Each robot wrist has three places where a small shaft links a mitre gear to a belt pulley. Measure z along the shaft from the point where the gear axes cross.

- Gear: 15 mm bore, back face at z = 56, body reaching inward to z = 31 at least; keyway for a 5 mm key.
- Ball bearings, 15 x 32 x 9, at z = 56 to 65 and 132 to 141.
- Shaft seal, 15 mm, at z = 66 to 73. It keeps the gear's oil from the belt.
- Pulley: 15 mm bore, z = 141 to 180, also for a 5 mm key. A cover's roof is at z = 183.
- Set screws: one M5 in each hub, a quarter turn from the key. They bear on the shaft at z = 49 and 175.5.
- Peak torque 20 N m, with a belt pull of 620 N at z = 158. Speed 4,400 rpm.
- 1,200 shafts a year.

Gear and pulley both butt against a bearing's inner ring, and their set screws keep them there, so the shaft needs no shoulders. It is one plain diameter, ground to 15.01 mm, from z = 33 to 180. It stops inside the gear and flush with the pulley, 3 mm under the cover.

Two key seats, 18 mm long and 3 mm deep, are centred at z = 44 and 157. Counting only the 12 mm round left beside a seat, 20 N m gives 16 x 20,000 / (π x 12³) = 59 MPa. At the outer bearing's edge the belt adds 620 x 17 = 10.5 N m of bending, about 32 MPa in the full section. The keys press with some 103 MPa on their 2 mm of height in the hub. C45 bears all of this.

It also hardens by induction. The seal's track is hardened and then ground with the seats, as the lip would wear a groove in soft steel.

CAD program (build123d, mm):

```python
"""Cross shaft."""

import math
from collections import namedtuple
from build123d import *

CUT = Mode.SUBTRACT
HERE = Location()
BEARING_GRIP = 0.01
LEAD_IN = 0.6
Round = namedtuple("Round", "start outer inner leads grooves", defaults=((), (), ()))


def facing(way, x=0, y=0, z=0):
    """A place whose z axis points that way; on upright faces its y axis points up."""
    normal, across = {"+x": ((1, 0, 0), (0, 1, 0)), "-x": ((-1, 0, 0), (0, -1, 0)), "+y": ((0, 1, 0), (-1, 0, 0)),
                      "-y": ((0, -1, 0), (1, 0, 0)), "+z": ((0, 0, 1), (1, 0, 0)), "-z": ((0, 0, -1), (1, 0, 0))}[way]
    return Plane((x, y, z), across, normal).location


def up(z):
    return Pos(0, 0, z)


def spin(angle):
    return Rot(0, 0, angle)


def polar(radius, angle):
    return radius * math.cos(math.radians(angle)), radius * math.sin(math.radians(angle))


def oblong(x0, x1, y0, y1, radius=0):
    return [(x0, y0, radius), (x1, y0, radius), (x1, y1, radius), (x0, y1, radius)]


def outline(corners):
    """A sketch through corners (x, y) or (x, y, radius)."""
    edges, joints = [], []
    for before, corner, after in zip([corners[-1], *corners], corners, [*corners[1:], corners[0]]):
        p, radius = Vector(*corner[:2]), corner[2] if len(corner) > 2 else 0
        if not radius:
            joints.append((p, p))
            continue
        a, b = (Vector(*before[:2]) - p).normalized(), (Vector(*after[:2]) - p).normalized()
        half = math.acos(a.dot(b)) / 2
        joints.append((p + a * radius / math.tan(half), p + b * radius / math.tan(half)))
        edges.append(Edge.make_three_point_arc(joints[-1][0], p + (a + b).normalized() * radius * (1 / math.sin(half) - 1), joints[-1][1]))
    edges += [Edge.make_line(a[1], b[0]) for a, b in zip(joints, [*joints[1:], joints[0]]) if (a[1] - b[0]).length > 1e-6]
    return Face(Wire(edges))


def lobe(r0, r1, span):
    """A sketch round two circles, r0 at the origin and r1 at y = -span."""
    lean = math.degrees(math.asin((r0 - r1) / span))
    (x0, y0), (x1, y1) = polar(r0, -lean), polar(r1, -lean)
    return Face(Wire([Edge.make_three_point_arc((x0, y0), (0, r0), (-x0, y0)), Edge.make_line((-x0, y0), (-x1, y1 - span)),
                      Edge.make_three_point_arc((-x1, y1 - span), (0, -span - r1), (x1, y1 - span)), Edge.make_line((x1, y1 - span), (x0, y0))]))


def prism(sketch, z0, z1, at=HERE, mode=Mode.ADD, taper=0):
    face = outline(sketch) if isinstance(sketch, list) else sketch.face()
    face = face if face.normal_at().Z > 0 else -face
    extrude(at * up(z0) * face, amount=z1 - z0, taper=taper, mode=mode)


def spun(corners, at=HERE, mode=Mode.ADD):
    """Revolves corners (r, z) or (r, z, radius) about the z axis of a place."""
    revolve(at * Plane.XZ.location * outline(corners), Axis(at.position, Plane(at).z_dir), mode=mode)


def contour(start, steps, side, leads=()):
    """Points (r, z) along turned steps, each outside corner chamfered; side is 1 on a shaft and -1 in a bore."""
    points, z0 = [], start
    for k, (d, z1) in enumerate(steps):
        ends = []
        for other, z, way in ((k - 1, z0, 1), (k + 1, z1, -1)):
            rise = side * (d - steps[other][0]) / 2 if 0 <= other < len(steps) else math.inf
            c = min(LEAD_IN, rise / 2) if d else 0
            across, along = next((lead[2:] for lead in leads if lead[:2] == (d, z)), (c, c))
            ends.append(([(d / 2 - side * across, z), (d / 2, z + way * along)] if c > 0 else [(d / 2, z)])[::way])
        points, z0 = points + ends[0] + ends[1], z1
    return points


def turned(shape, at=HERE, mode=Mode.ADD):
    inner = shape.inner or [(0, shape.outer[-1][1])]
    spun(contour(shape.start, shape.outer, 1, shape.leads) + contour(shape.start, inner, -1, shape.leads)[::-1], at, mode)
    for d, floor, z0, z1 in shape.grooves:
        spun(oblong(d / 2, floor / 2, z0, z1), at, CUT)


SLOT_FREE = 1


def slot_outline(slot):
    return spin(90) * Pos(0, SLOT_FREE) * lobe(slot.width / 2, slot.width / 2, 2 * SLOT_FREE)


def cut_slots(slots):
    for slot in slots:
        prism(slot_outline(slot), -slot.depth, 0, slot.at, CUT)


def drill(holes):
    """Cuts holes down from their places; threads stand at the major diameter, and blind holes end in the drill's point."""
    tools = []
    for hole in holes:
        r = hole.d / 2
        side = [(hole.tap / 2, 0.5), (hole.tap / 2, -hole.tap_depth)] if hole.tap else [(r, 0.5), (r, -hole.depth)]
        if hole.tap and not hole.through:
            side += [(r, -hole.tap_depth), (r, -hole.depth)]
        tip = (0, -hole.depth - (0 if hole.through else 0.6 * r))
        tools.append(hole.at * Solid.revolve(Plane.XZ.location * outline([(0, 0.5), *side, tip]), 360, Axis.Z))
    add(tools, mode=CUT)


KEY_W, KEY_LENGTH, KEY_SINK, KEY_SEAT_W = 5, 18, 3, 4.98  # DIN 6885 A 5 x 5 x 18, in a P9 seat


def key_seat(d, z):
    prism(Pos(0, (KEY_LENGTH - KEY_W) / 2) * lobe(KEY_SEAT_W / 2, KEY_SEAT_W / 2, KEY_LENGTH - KEY_W), d / 2 - KEY_SINK, d / 2 + 1, facing("+x", z=z), CUT)


SHAFT_D = 15
SHAFT_SEAT_D = SHAFT_D + BEARING_GRIP
MITRE_BACK = 56
Pulley = namedtuple("Pulley", "teeth bore key key_rise z0 z1 hub screw belt_w", defaults=(15,))
WRIST_PULLEY = Pulley(40, SHAFT_D, KEY_W, 2.3, 3, 30, Round(0, [(19, 1.5), (68, 3.2), (30, 39)]), 34.5, 25)
PULLEY_X = 141
CROSS_SHAFT = Round(33, [(SHAFT_SEAT_D, PULLEY_X + WRIST_PULLEY.hub.outer[-1][1])])
CROSS_SHAFT_KEYS = [(SHAFT_D, MITRE_BACK - 12), (SHAFT_D, PULLEY_X + 16)]
shape = CROSS_SHAFT
holes = ()
keys = CROSS_SHAFT_KEYS
slots = ()

with BuildPart() as part:
    turned(shape)
    cut_slots(slots)
    for d, z in keys:
        key_seat(d, z)
    if holes:
        drill(holes)

result = part.part
```
